- Insulating body that leads one 24 kV, 630 A phase through a gas tank's wall to a plug-in cable connector. Impulse level 125 kV.
- Datum: the wall's outer face, outwards positive.
- Conductor inside it: 25 mm round, -85 to +147.5, with two shallow grooves.
- Voltage-sensing screen inside it: tube 45/43 mm, -25 to +25, with a 3 mm radial pin at +6.
- Wall: 2.5 mm, hole 62 mm; the bushing enters from outside. Seal: ring 68 × 4 mm on the wall.
- A 4 mm clamp plate with 71 mm holes rests on stops at +12. Ring sensors of 71 mm bore stand on it up to +52.
- Connector: outer cone EN 50181 type C, 56 mm at +57, 46 mm at +147.
- Phase pitch 107 mm. Creepage in gas at least 55 mm.
- 0.38 bar; -25 to 40 °C; may flood.
- 9,000 a year.

Epoxy, cast under pressure round conductor and screen, gives a solid wall without air pockets, in which discharges would start. The resin fills the conductor's grooves and so holds it lengthwise.

Between conductor and screen lie 9 mm of resin. At 125 kV the field at the conductor is 125/(12.5 × ln(21.5/12.5)) = 18 kV/mm; this has to be proved by test. Plain 1 mm rims at the screen's ends would see more: even fully rounded, roughly 125/9.5 × √(9.5/(π × 0.5)) = 32 kV/mm. So each end carries a solid 3 mm bead, flush with the bore and proud outside, which sees roughly 125/10.5 × √(10.5/(π × 1.5)) = 18 kV/mm; the same test has to prove this. The screen's designer is asked for these beads, 49 mm across and within the screen's 50 mm length. The resin is drawn round them and lies 3 mm thick over them. The screen spans the wall, so the 1 mm of gas in the wall's hole carries almost no field.

The flange is 86 mm across and 12 mm thick, level with the stops of the clamp plate. Its groove is 3.1 mm deep and squeezes the 4 mm ring by 22%. The 70 mm collar runs on to +57, so clamp plate and sensor fit round it and the standard cone stays free.

Inside the tank the body tapers, and a rib of 58 mm lengthens the surface path to about 90 mm. The rib still passes the 62 mm hole.

CAD program (CadQuery, mm):

```python
"""Cable bushing. Epoxy body with the outer cone of EN 50181, type C. z = 0 is the tank's face."""

import cadquery as cq

CONE_TIP = 46
CONE_FOOT = 56
CONE_L = 90
COLLAR_D = 70
COLLAR_L = 45
FLANGE_D = 86
FLANGE_T = 12
CONE_END = FLANGE_T + COLLAR_L + CONE_L
STEM_D, STEM_IN = 25, 85
SCREEN_D = 45
SCREEN_L = 50
SCREEN_BEAD = 3


def outline(corners):
    """A sketch through corners (a, b) or (a, b, radius)."""
    points = [c[:2] for c in corners]
    sketch = cq.Sketch().polygon(points + points[:1])
    for corner in corners:
        if len(corner) == 3:
            a, b, radius = corner
            sketch = sketch.reset().vertices(cq.selectors.NearestToPointSelector((a, b, 0))).fillet(radius)
    return sketch.reset()


def make_round(start, steps):
    """A plain turned part; each step is (diameter, the z at which it ends)."""
    part, z = cq.Workplane("XY"), start
    for d, end in steps:
        part = part.add(cq.Workplane("XY", origin=(0, 0, z)).circle(d / 2).extrude(end - z))
        z = end
    return part.combine()


STEM = [(STEM_D, -40), (STEM_D - 2, -34), (STEM_D, 60), (STEM_D - 2, 66), (STEM_D, CONE_END + 0.5)]


def make_bushing_screen():
    """Capacitive screen that feeds the voltage lamps. The bead round each end keeps the field down there."""
    hole = cq.Workplane("XZ", origin=(0, 0, FLANGE_T / 2)).circle(1.5).extrude(-SCREEN_D)
    bore, outside, bead = SCREEN_D / 2 - 1, SCREEN_D / 2, SCREEN_BEAD / 2
    end = SCREEN_L / 2 - bead  # the middle of a bead
    return (
        cq.Workplane("XZ")
        .moveTo(bore, -end)
        .lineTo(bore, end)
        .threePointArc((bore + 2 * bead, end), (bore + bead, end - bead))
        .lineTo(outside, end - bead)
        .lineTo(outside, bead - end)
        .lineTo(bore + bead, bead - end)
        .threePointArc((bore + 2 * bead, -end), (bore, -end))
        .close()
        .revolve(360, (0, 0, 0), (0, 1, 0))
        .cut(hole)
    )


foot = FLANGE_T + COLLAR_L
stem, screen = make_round(-STEM_IN, STEM), make_bushing_screen()
profile = outline([
    (0, 6 - STEM_IN), (20, 6 - STEM_IN, 4), (22, -58, 2), (29, -56, 2), (29, -50, 2), (24, -48, 2), (30, -8), (30, 0), (FLANGE_D / 2, 0),
    (FLANGE_D / 2, FLANGE_T, 1), (COLLAR_D / 2, FLANGE_T), (COLLAR_D / 2, foot, 1), (CONE_FOOT / 2, foot), (CONE_TIP / 2, CONE_END, 1.5), (0, CONE_END),
])
body = cq.Workplane("XZ").placeSketch(profile).revolve(360, (0, 0, 0), (0, 1, 0))

# The ring is stretched onto its inner wall.
seal_groove = cq.Workplane("XY").circle(39.6).circle(34.3).extrude(3.1)

screen_hole = (
    cq.Workplane("XZ", origin=(0, SCREEN_D / 2 - 1, FLANGE_T / 2))
    .circle(1.5)
    .extrude(-(FLANGE_D - SCREEN_D / 2 + 1))
)

result = body.cut(seal_groove).cut(stem).cut(screen).cut(screen_hole)
```
